- Purpose: carry a signal beacon level on top of a field robot's tubular hoop, just where the crossbar starts to bend down.
- Datum: middle of the beacon's underside; x fore and aft, y toward the hoop's outer end, z up.
- Tube: 22 mm diameter, wall 1.5 mm. Its axis runs along y at z = -14 as far as y = -13, then bends down at 70 mm radius.
- One 6.1 mm hole passes through the tube along x, at y = -20, z = -14, for an M4 screw in a 6 mm sleeve. The thin tube must not be crushed.
- Beacon: 73 mm across, 70 g, flat base with two M4 threads, 7 mm deep, at x = ±24.
- It must go on from above, after the tube is bent.
- Rain, sun and shaking. Two a year, one at each end of the hoop.

One screw has to hold a level seat on a tube that is curving away, so the shape does the rest. The saddle straddles the tube, and its roof follows the start of the bend, which stops it rocking about the screw.

That curved pocket would be awkward to mill, and two pieces a year pay for no mould. I sinter it in PA12. Below the tube's centre line the pocket stays open at 22.4 mm, so the saddle drops on from above. Above that line the tube has 0.25 mm of clearance.

The body is 36 mm wide, which leaves cheeks of 6.8 mm. A sleeve as long as that width takes the M4 screw's force, so neither cheeks nor tube are squeezed. The roof is 2.75 mm thick over the straight tube.

A 4 mm plate, 64 x 16 mm, reaches out fore and aft for the beacon's screws at ±24 mm. Their heads lie outside the body, where a key reaches them from below.

CAD program (build123d, mm):

```python
"""Beacon saddle."""

import functools
import math
from build123d import *

HOOP_X, HOOP_Y, HOOP_Z, HOOP_FOOT_Z, HOOP_R, HOOP_D = -10, 177, 877, 75, 70, 22
SLEEVE_D = {4: 6, 5: 8}
BEACON_Y = 120
BEACON_Z = 891
SADDLE_PIN_Y, SADDLE_W, BEACON_SCREW = 100, 36, 24
CLEAR = {3: 3.4, 4: 4.5, 5: 5.5, 6: 6.6}
SIDES = (-1, 1)
piece = functools.cache


def tan(angle):
    return math.tan(math.radians(angle))


def facing(at, way):
    """A place whose z axis points that way."""
    return Plane(at, z_dir=way).location


def half_section(points):
    """The half section of a round piece about Z, from (diameter, z) pairs."""
    return Face(Wire.make_polygon([(d / 2, 0, z) for d, z in points]))


class Bore(BasePartObject):
    """A flat-bottomed or through hole down the local -Z, with a lead-in chamfer."""

    def __init__(self, d, depth, lead=0.0):
        mouth = [(d + 2 * lead, 0), (d, -lead)] if lead else [(d, 0)]
        super().__init__(Solid.revolve(half_section([(0, 0), *mouth, (d, -depth), (0, -depth)]), 360, Axis.Z), mode=Mode.SUBTRACT)


def hoop_bar(d):
    with BuildPart() as bar:
        with BuildLine(Plane.YZ.offset(HOOP_X)):
            FilletPolyline((-HOOP_Y, HOOP_FOOT_Z), (-HOOP_Y, HOOP_Z), (HOOP_Y, HOOP_Z), (HOOP_Y, HOOP_FOOT_Z), radius=HOOP_R)
        with BuildSketch(Plane((HOOP_X, -HOOP_Y, HOOP_FOOT_Z))):
            Circle(d / 2)
        sweep()
    return bar.part


@piece
def make_beacon_saddle():
    """Straddles the hoop's right bend and carries a beacon on its top, z = 0."""
    with BuildPart() as saddle:
        with BuildSketch(Plane.YZ):
            Polygon((-28, 0), (-28, -22), (4, -25), (20, -28), (28, -12), (28, 0), align=None)
        extrude(amount=SADDLE_W / 2, both=True)
        with BuildSketch():
            SlotCenterToCenter(2 * BEACON_SCREW, 16)
        extrude(amount=-4)
        with BuildSketch(Plane.YZ.offset(-HOOP_D / 2 - 0.2)):
            with Locations((HOOP_Y - HOOP_R - BEACON_Y, HOOP_Z - HOOP_R - BEACON_Z)):
                Circle(HOOP_R)
                Rectangle(40, HOOP_R, align=(Align.MAX, Align.MIN))
        extrude(amount=HOOP_D + 0.4, mode=Mode.SUBTRACT)
        with Locations((-HOOP_X, -BEACON_Y, -BEACON_Z)):
            add(hoop_bar(HOOP_D + 0.5), mode=Mode.SUBTRACT)
        with Locations(facing((0, SADDLE_PIN_Y - BEACON_Y, HOOP_Z - BEACON_Z), (1, 0, 0))):
            Cylinder(SLEEVE_D[4] / 2 + 0.1, SADDLE_W, mode=Mode.SUBTRACT)
        with Locations([(s * BEACON_SCREW, 0) for s in SIDES]):
            Bore(CLEAR[4], 4)
    return saddle.part


cables = []


def lead(d, stations, finish="black rubber", r=None):
    """A cable along straight runs between the stations, with each corner rounded as widely as the runs allow, up to r."""
    names, points = zip(*stations)
    runs = [b - a for a, b in zip(points, points[1:])]
    ways = [run.normalized() for run in runs]
    wants = [0, *(tan(a.get_angle(b) / 2) for a, b in zip(ways, ways[1:])), 0]
    fits = [run.length / max(a + b, 0.001) for run, a, b in zip(runs, wants, wants[1:])]
    through = [(names[0], points[0], ways[0])]
    for k in range(1, len(runs)):
        back = wants[k] * min(r or 5 * d, fits[k - 1], fits[k])
        for spot, way in ((points[k] - ways[k - 1] * back, ways[k - 1]), (points[k] + ways[k] * back, ways[k])):
            if (spot - through[-1][1]).length > 1 and (spot - points[-1]).length > 1:
                through.append((names[k], spot, way))
    through.append((names[-1], points[-1], ways[-1]))
    cables.append({"d": d, "finish": finish, "through": [[name, [round(v, 2) for v in spot], [round(v, 3) for v in way]] for name, spot, way in through]})


result = make_beacon_saddle()
```
